Half of a clamp round a gauge's 15 mm inlet shank, this block also heats the cell above it to 100 °C. With the shank's axis and the block's underside as datum, it fills the x > 0 side of a 56 mm circle, 12 mm high; M3 screws reach it from the other half at y = ±17 mm, 6 mm up, from a pillar below at (12.5, 0) and from a sleeve above at (6.2, −23.2), and all leads leave upward through a 4.5 mm duct at (17, 17). It holds a 24 W cartridge heater of 6.35 × 25.4 mm, which must come out again when it fails, a 2.5 × 8 mm thermistor and a thermal fuse of 5.8 × 5.8 × 2.3 mm; 3,000 are made a year.

Heat must spread quickly from one cartridge to the shank and sleeve, so the block is 6061 aluminium, milled from flat bar.

The split face stands 0.25 mm back from the axis. With a like gap on the other half, the two never meet and the screws grip the shank. Their threads are 7 mm deep.

A bay beyond x = 11.5 and y = 9 mm, over a 1.5 mm floor, gathers all leads under the duct and takes the fuse. Its corner radius of 3.5 mm suits an end mill.

The heater's well starts in the bay at x = 18.5 mm and runs right through to the rim, about 30 mm, so a stuck cartridge can be pressed out. It leaves 1.3 mm of metal beside the pillar screw's hole. The thermistor's well, 2.6 mm wide and 9 mm deep, enters from the bay at y = 22.5 mm, beyond the clamp screw.

CAD program (build123d, mm):

```python
"""Oven block."""

from math import cos, radians, sin
from build123d import *

M3 = 3
M3_CORE = 2.5
PLATE_SCREW_R = 12.5
OUTER_TABS = (0, 120, 240)
SHANK_D = 15
OVEN_D = 56
BLOCK_T = 12
SPLIT = 0.5
CLAMP_Y = 17
TAP_DEPTH, TAP_DRILL_DEPTH = 7, 8.5
BAY_X, BAY_Y, BAY_R, BAY_FLOOR = 11.5, 9, 3.5, 1.5  # bay for the leads and the fuse
HEATER_X = 18.5
HEATER_D = 6.35
THERMISTOR_Y, THERMISTOR_D, THERMISTOR_L, WELL_SPARE = 22.5, 2.6, 8, 1
WALL_R = 24
TIE_ANGLES = (105, 285)


def polar(r, angle, centre=(0, 0)):
    return centre[0] + r * cos(radians(angle)), centre[1] + r * sin(radians(angle))


TIES = [polar(WALL_R, a) for a in TIE_ANGLES]
PLATE_SCREWS = [polar(PLATE_SCREW_R, a) for a in OUTER_TABS]


def radial(angle, r, z):
    """A place on a round wall, with its z pointing outward."""
    return Rot(0, 0, angle) * Pos(r, 0, z) * Rot(0, 90, 0)


def half_outline():
    with BuildSketch() as outline:
        Circle(OVEN_D / 2)
        Circle(SHANK_D / 2, mode=Mode.SUBTRACT)
        split(bisect_by=Plane.YZ.offset(SPLIT / 2))
    return outline.sketch


def oven_half(bay_x, sides, tapped):
    """Half a disc toward +x, with a bay on each of these sides and M3 holes right through."""
    with BuildPart() as half:
        extrude(half_outline(), BLOCK_T)
        with BuildSketch(Plane.XY.offset(BAY_FLOOR)):
            with Locations([(bay_x + OVEN_D / 2, side * (BAY_Y + OVEN_D / 2)) for side in sides]):
                RectangleRounded(OVEN_D, OVEN_D, BAY_R)
        extrude(amount=BLOCK_T, mode=Mode.SUBTRACT)
        with Locations(tapped):
            Hole(M3 / 2)
    return half.part


BLOCK_TAPS = [TIES[1], PLATE_SCREWS[0]]

with BuildPart() as block:
    add(oven_half(BAY_X, [1], BLOCK_TAPS))
    with Locations([Pos(SPLIT / 2, y) * radial(180, 0, BLOCK_T / 2) for y in (-CLAMP_Y, CLAMP_Y)]):
        Hole(M3 / 2, TAP_DEPTH)
        Hole(M3_CORE / 2, TAP_DRILL_DEPTH)
    with Locations(Pos(HEATER_X, 0) * radial(90, BAY_Y, BLOCK_T / 2)):
        Hole(HEATER_D / 2)
    with Locations(Pos(0, THERMISTOR_Y) * radial(0, BAY_X, BLOCK_T / 2)):
        Hole(THERMISTOR_D / 2, THERMISTOR_L + WELL_SPARE)

result = block.part
```
